The brush of a cleaning robot is driven by an upright belt on the outside of an end plate. A housing shields it above height 87 only, and crews reach under there. Cover the lower run.
- Heights are above the module frame, in mm. The plate is flat, its top edge at 155, with M4 threads at ±32 from the belt's centreline, height 85.
- Pulley flanges are Ø36. The lower axis can be set between heights 48 and 68; the upper one stays above the plate.
- Pulleys and shaft ends reach 15 out from the plate.
- The housing's wall stands 24.8 out from the plate.
- A flat guide bar is screwed under the plate. Its top is at height 12, and it reaches 20 out from the plate along the guard's whole width.
- Wash water must drain out.
- One per robot, 400 a year.

A hat section covers a straight belt with one piece: 1.2 mm 5052, laser-cut, with four bends. A flat sheet on spacers would leave the sides open.

Inside it is 48 wide and 18 deep. That leaves 6 mm beside the flanges and 3 mm over the shaft ends. Its outside stands 19.2 from the plate, 5.6 short of the housing's wall.

It runs from height 13 to 150. At the lowest brush setting the flange ends at 48 − 18 = 30, so the guard reaches 17 mm further down. The belt leaves at the open top. The bottom ends 13 − 12 = 1 mm above the guide bar, which keeps fingers out. Water runs off through this gap, which is 48 + 2 × 18 = 84 mm long round three sides. Grit can clog so narrow a gap, and then water stands in the guard, so as drawn it doesn't drain reliably. The lower end must be cut back to height 16. The gap is then 16 − 12 = 4 mm, still too narrow for a finger, and the guard still reaches 30 − 16 = 14 mm below the flange. A guard made as drawn must be rinsed clear whenever the robot is washed.

The feet reach to ±38 and lie flat on the plate, with one 4.5 mm hole each. Two screws are enough, because the folded sides stiffen the full length.

The part in build123d (millimetres):

```python
"""Belt guard."""

from build123d import *

CLEAR = {2.5: 2.7, 3: 3.4, 4: 4.5, 5: 5.5, 6: 6.6, 8: 9}
RAIL_L = 1510
GUARD_W, GUARD_D, GUARD_FOOT, GUARD_H, GUARD_SCREW = 48, 18, 38, (13, 150), (32, 85)  # over the brush belt
SHEET = 1.2
Y = Vector(0, 1, 0)
UNDER = (Align.CENTER, Align.CENTER, Align.MAX)
SIDES = (1, -1)
GUARD_SCREWS = [(side * GUARD_SCREW[0], GUARD_SCREW[1]) for side in SIDES]


def bent_section(plane, points, thickness):
    """Sheet along a centre line, bent with an inside radius of one thickness."""
    with BuildSketch(plane) as section:
        with BuildLine():
            FilletPolyline(*points, radius=1.5 * thickness)
        trace(line_width=thickness)
    return section.sketch


def holes(plane, points, diameter, depth=None):
    """Holes from a plane inward; without a depth they go right through."""
    with Locations(plane):
        with Locations(*points):
            if depth is None:
                Hole(diameter / 2, RAIL_L)
            else:
                Cylinder(diameter / 2, depth, align=UNDER, mode=Mode.SUBTRACT)


side, foot, top = (GUARD_W + SHEET) / 2, SHEET / 2, GUARD_D + SHEET / 2
hat = [(-GUARD_FOOT, foot), (-side, foot), (-side, top), (side, top), (side, foot), (GUARD_FOOT, foot)]
with BuildPart() as guard:
    extrude(bent_section(Plane.XZ.offset(-GUARD_H[0]), hat, SHEET), amount=GUARD_H[1] - GUARD_H[0], dir=Y)
    holes(Plane.XY, GUARD_SCREWS, CLEAR[4])

result = guard.part
```
